The suction air of a floor robot, about 1.55 l/s, passes through this piece on its way out. From the robot's centre, with y to the rear and heights from the mounting face, a channel under it opens upward over 56 x 66 mm round (0, 30); the dust bin blows down into that channel through 53 x 6 mm at (0, 1), where a gasket 59 x 12 mm lies at height 1.6, and the bin fills the space above as far as y = 8. An impeller of 52 mm turns anticlockwise, seen from above, at (-3, 47.5) between heights 2.6 and 12, with an eye of 24 mm facing down, and a grille 54 mm wide waits at the rear in the robot's round wall, whose inside is 148 mm from the centre. Screws of 2.6 mm hold the piece at (±38, 24) and (±38, 104), and a flat cover at height 13 at (±35.6, 46) and (±33, 130). Make 200,000 a year.

The piece has two tasks: its floor closes the channel below, and its walls lead the air from the impeller to the grille. One ABS moulding does both, so there is no seam between them to leak.

The floor is 1.6 mm thick, which puts the gasket at its height, and has the bin's slot and a chamfered inlet of 24 mm under the impeller's eye. Near the bin it stays flat.

A true spiral isn't needed. I use a round chamber of 64 mm, centred at (0, 46), so the impeller sits 3.4 mm off centre and the gap grows from about 2.6 mm to 9 mm. From the cut-off the duct widens from about 29 to 58 mm, which would halve the air's speed before the grille if the air filled it. It won't: one wall swings out by 41 degrees, and air follows a wall to about 10. So much of it reaches one side of the grille at nearly the 4.7 m/s that it has at the cut-off. The grille's slots leave about 58% of the duct's section open, so air that crowds through half of them leaves at about 8 m/s instead of 4. That takes about 40 Pa instead of 10, and the slots' edges add to it. Whether the fan can spare these 30 Pa or more isn't shown, so measure the flow on the first samples, with the grille in place. If it falls short of 1.55 l/s, add three thin ribs to the floor, fanned out from the cut-off: they split the duct into passages that widen by about 10 degrees each, and draw straight up with the rest.

Walls of 1.6 mm lean by 0.6 degrees, so everything draws straight up. Inside the duct, the corners along the floor are rounded by 0.8 mm, and the bosses' feet by 0.5 mm; upright corners stay sharp. Ears carry the lower screws, and bosses the cover's.

The model, in build123d:

```python
"""Fan housing. Its z counts from the floor that the robot stands on: the mounting face is at z = 19."""

import math
from build123d import *

WALL = 2
THIN = 1.6  # floor and walls
RIB = 1.2
DRAFT = 1
FINE_DRAFT = 0.6  # bosses, ribs and deep bores
INSIDE = 0.8
ROOT = 0.5
SUNK = 0.01  # a fillet that crosses another starts so far inside its wall
LEAD_IN = 0.3
SCREW_L = 8
PILOT = 2.1
HOLE = 2.9
BOSS = 5.6
BODY_R = 150
THROAT = (53, 14)
PORT = (THROAT[0], 6)
PORT_Z = 20.6  # top of the floor, where the gasket lies
GASKET_W = 3
OUTLET_Y = 1
SCROLL_R, SCROLL_Y = 32, 46
FAN_AT = (-3, 47.5)
FAN_Z = PORT_Z - THIN
FAN_TOP = 32
DUCT_W, DUCT_END = 58, 147
CUTOFF, DIFFUSER_Y = (2, 76), 112
PLENUM = (56, 66)
INLET_D = 24
FAN_FEET = [(side * 38, y) for y in (24, 104) for side in (1, -1)]
FAN_SCREWS = [(side * x, y) for x, y in ((35.6, SCROLL_Y), (33, 130)) for side in (1, -1)]
CENTRE = [(0, 0)]
CUT = Mode.SUBTRACT


def lean(height, angle=DRAFT):
    return abs(height) * math.tan(math.radians(angle))


def outline(corners, plane=Plane.XY):
    """A closed sketch; a corner with a third number is rounded to that radius."""
    with BuildSketch() as sketch:
        Polygon(*[corner[:2] for corner in corners], align=None)
        for u, v, radius in (corner for corner in corners if len(corner) == 3):
            fillet(sketch.vertices().sort_by_distance((u, v, 0))[0], radius)
    return plane * sketch.sketch


def turned(profile, spots=CENTRE, mode=Mode.ADD):
    """Revolves a profile of (radius, z) about an upright axis at each spot."""
    solid = revolve(outline(profile, Plane.XZ), Axis.Z, mode=Mode.PRIVATE)
    with Locations(*spots):
        add(solid, mode=mode)


def edges_at(shape, z):
    """The edges that lie level at that height."""
    return shape.edges().filter_by(lambda edge: all(abs((edge @ part).Z - z) < 0.001 for part in (0, 0.3, 1)))


def blended(shape, z0, z1, root=0, tip=0):
    """The shape with a fillet of radius root to the wall that it stands on at z0, and with its edges at z1 rounded to tip."""
    wall, solids = Solid.make_box(4 * BODY_R, 4 * BODY_R, 1, Plane((-2 * BODY_R, -2 * BODY_R, z0 - (z1 > z0)))), []
    for solid in shape.solids():
        if tip:
            solid = solid.fillet(tip, edges_at(solid, z1))
        if root:
            joined = solid.fuse(wall)
            solid = joined.fillet(root, edges_at(joined, z0).filter_by(lambda edge: edge.length < 3 * BODY_R)).cut(wall)
        solids.append(solid)
    return solids


def post(d, z0, z1, spots=CENTRE, draft=FINE_DRAFT, mode=Mode.ADD, root=0, tip=0):
    """A round boss or pocket that is d across at z0 and narrows toward z1."""
    solid = revolve(outline([(0, z0), (d / 2, z0), (d / 2 - lean(z1 - z0, draft), z1), (0, z1)], Plane.XZ), Axis.Z, mode=Mode.PRIVATE)
    with Locations(*spots):
        add(blended(solid, z0, z1, root, tip), mode=mode)


def bore(d, z0, z1, spots=CENTRE, draft=0):
    """A hole formed by a core pin, with its lead-in at z0."""
    mouth = z0 + math.copysign(LEAD_IN, z1 - z0)
    turned([(0, z0), (d / 2 + LEAD_IN, z0), (d / 2, mouth), (d / 2 - lean(z1 - mouth, draft), z1), (0, z1)], spots, CUT)


def pilot(d, z0, z1, spots=CENTRE):
    """The tapered hole of a tapping screw, d across in the middle of the thread's grip."""
    bore(d + 2 * lean(SCREW_L / 3, FINE_DRAFT), z0, z1, spots, FINE_DRAFT)


def drafted(sketch, z0, z1, draft=DRAFT, mode=Mode.ADD, root=0, tip=0):
    """Extrudes a plan outline from z0, narrowing toward z1."""
    faces = [Pos(0, 0, z0) * (face if (face.normal_at().Z > 0) == (z1 > z0) else -face) for face in sketch.faces()]
    add(blended(extrude(faces, abs(z1 - z0), taper=draft, mode=Mode.PRIVATE), z0, z1, root, tip), mode=mode)


def plan(size, spots=CENTRE, radius=0):
    with BuildSketch() as sketch:
        with Locations(*spots):
            RectangleRounded(*size, radius) if radius else Rectangle(*size)
    return sketch.sketch


def block(size, z0, z1, spots=CENTRE, radius=0, draft=DRAFT, mode=Mode.ADD, root=0, tip=0):
    """A rectangular pad or pocket of that size at z0, narrowing toward z1."""
    drafted(plan(size, spots, radius), z0, z1, draft, mode, root, tip)


def ribs(lines, z0, z1, thick=RIB, draft=FINE_DRAFT, root=0):
    """Straight ribs, each from one spot to another, that are thick at z0 and narrow toward z1."""
    plans = []
    for start, end in lines:
        run = Vector(end) - Vector(start)
        plans += plan((run.length, thick), [Location(Vector(start) + run / 2, math.degrees(math.atan2(run.Y, run.X)))]).faces()
    drafted(Sketch(plans), z0 - math.copysign(SUNK, z1 - z0) if root else z0, z1, draft, root=root)


def duct_outline(grow, full=False):
    """The flat duct from the scroll to the rear wall; full: with the corner beside the cut-off."""
    side, far = DUCT_W / 2 + grow, BODY_R + 2
    left = [(-SCROLL_R - grow, SCROLL_Y)] if full else [(-side, DIFFUSER_Y - grow * 0.4), (CUTOFF[0] - grow, CUTOFF[1] - grow * 0.4), (CUTOFF[0] - grow, SCROLL_Y)]
    with BuildSketch() as sketch:
        Polygon((SCROLL_R + grow - 0.1, SCROLL_Y), (side, DIFFUSER_Y), (side, far), (-side, far), *([(-side, DIFFUSER_Y)] if full else []), *left, align=None)
        if grow:
            Circle(DUCT_END, mode=Mode.INTERSECT)
    return sketch.sketch


def fan_plate(ears, grow=0):
    with BuildSketch() as sketch:
        add(duct_outline(THIN + 0.2, True))
        with Locations((0, SCROLL_Y)):
            Circle(SCROLL_R + THIN + 0.2 + grow)
        for x, y in ears:
            SlotCenterPoint((x / 2, y), (x, y), 7.4)
    return sketch.sketch


scroll, front = [(0, SCROLL_Y)], OUTLET_Y - PORT[1] / 2 - GASKET_W - 0.5
diffuser = Edge.make_line((-DUCT_W / 2, DIFFUSER_Y), CUTOFF)
with BuildPart() as way:
    post(2 * SCROLL_R, FAN_TOP, PORT_Z, scroll)
    drafted(duct_outline(0), FAN_TOP, PORT_Z, FINE_DRAFT)
with BuildPart() as housing:
    drafted(fan_plate(FAN_FEET + FAN_SCREWS, INSIDE), FAN_Z, PORT_Z, 0)
    block((PLENUM[0] + 8, SCROLL_Y - front), FAN_Z, PORT_Z, [(0, (SCROLL_Y + front) / 2)], 4, 0)
    drafted(duct_outline(THIN), PORT_Z, FAN_TOP, FINE_DRAFT)
    ribs([(diffuser @ 0.06, diffuser @ 1)], PORT_Z, FAN_TOP - WALL, 2 * THIN, root=INSIDE)  # rounds the foot of the diffuser's wall
    post(2 * (SCROLL_R + THIN), PORT_Z, FAN_TOP, scroll, root=INSIDE)
    post(BOSS + 0.2, PORT_Z, FAN_TOP, FAN_SCREWS, root=ROOT)
    add(blended(way.part, FAN_TOP, PORT_Z, tip=INSIDE), mode=CUT)
    turned([(0, FAN_Z), (INLET_D / 2 + 0.8, FAN_Z), (INLET_D / 2, FAN_Z + 0.8), (INLET_D / 2, PORT_Z), (0, PORT_Z)], [FAN_AT], CUT)
    block(PORT, FAN_Z, PORT_Z, [(0, OUTLET_Y)], 1, 0, CUT)
    pilot(PILOT, FAN_TOP, PORT_Z, FAN_SCREWS)
    bore(HOLE, FAN_Z, PORT_Z, FAN_FEET)

result = housing.part
```
